- Job: press one end of a thin guide foil onto its seat. In a laboratory balance, four such foils let the pan's hanger move straight up and down; both ends of each are clamped.
- Foil: 0.1 mm thick, 26 mm wide. It bends over the 3 mm between two seats, and that length must be the same at every foil.
- Seat: at least 6 mm deep, with two M2 threads 9 mm either side of its middle, 3 mm behind the edge where the foil leaves it. The thinnest seat is an arm 3 mm thick, and no screw may come out behind it.
- Room: on one seat, springs stand from 13.75 mm either side of the middle. A cover lies 3.8 mm above another seat, and the screw heads (1.6 mm) must fit below it too.
- Load: a 17 N push on the pan, 8 mm off the link's line, pulls at guides 50 mm apart with 17 x 8 / 50 = 2.7 N. The foil may not creep.
- Quantity: 24,000 a year.

At 24,000 a year this should be one simple bar that fits every seat. It is cut flat on the laser from 1 mm stainless 304, with no bends or threads.

The bar is 6 mm wide with its holes along the middle, so its edge ends where the seat ends. The foil is then gripped right up to the 3 mm that must bend. A narrower bar would leave part of the foil loose on its seat and make the hinge longer.

Its 26 mm length covers the foil's full width and stays 0.75 mm clear of the springs. Two 2.2 mm holes, 18 mm apart, take the M2 screws.

The M2 x 4 screws now planned are too long for the thinnest seat. 1 mm of bar and 0.1 mm of foil leave 2.9 mm of thread in the 3 mm arm, but such a screw may be 0.24 mm over its length, and its tip then comes out by 0.14 mm. Before the balance is built, the bar's screws must change to M2 x 3. The longest of these, 3.2 mm, goes 2.1 mm deep; the shortest, 2.8 mm, still has 1.7 mm or four turns of thread, plenty against 2.7 N. With its 1.6 mm head the stack is 2.7 mm high, 1.1 mm below the cover. Steel is about three times as stiff as aluminium, which helps so thin a bar to press between its screws.

The part in FreeCAD (millimetres):

```python
"""Guide clamp."""

import FreeCAD as App
import Part
from FreeCAD import Vector

BAND = 6
FOIL_HALF = 13
FLEX_X = 9
CLAMP_T = 1
SIDES = (1, -1)


def seat_holes(y):
    return [(s * FLEX_X, y) for s in SIDES]


plate = Part.makeBox(2 * FOIL_HALF, BAND, CLAMP_T, Vector(-FOIL_HALF, -BAND / 2, 0))
corners = [e for e in plate.Edges if e.BoundBox.ZLength > CLAMP_T / 2]
plate = plate.makeFillet(0.5, corners)

holes = [Part.makeCylinder(2.2 / 2, CLAMP_T, Vector(x, y, 0)) for x, y in seat_holes(0)]

result = plate.cut(holes)
Part.show(result)
```
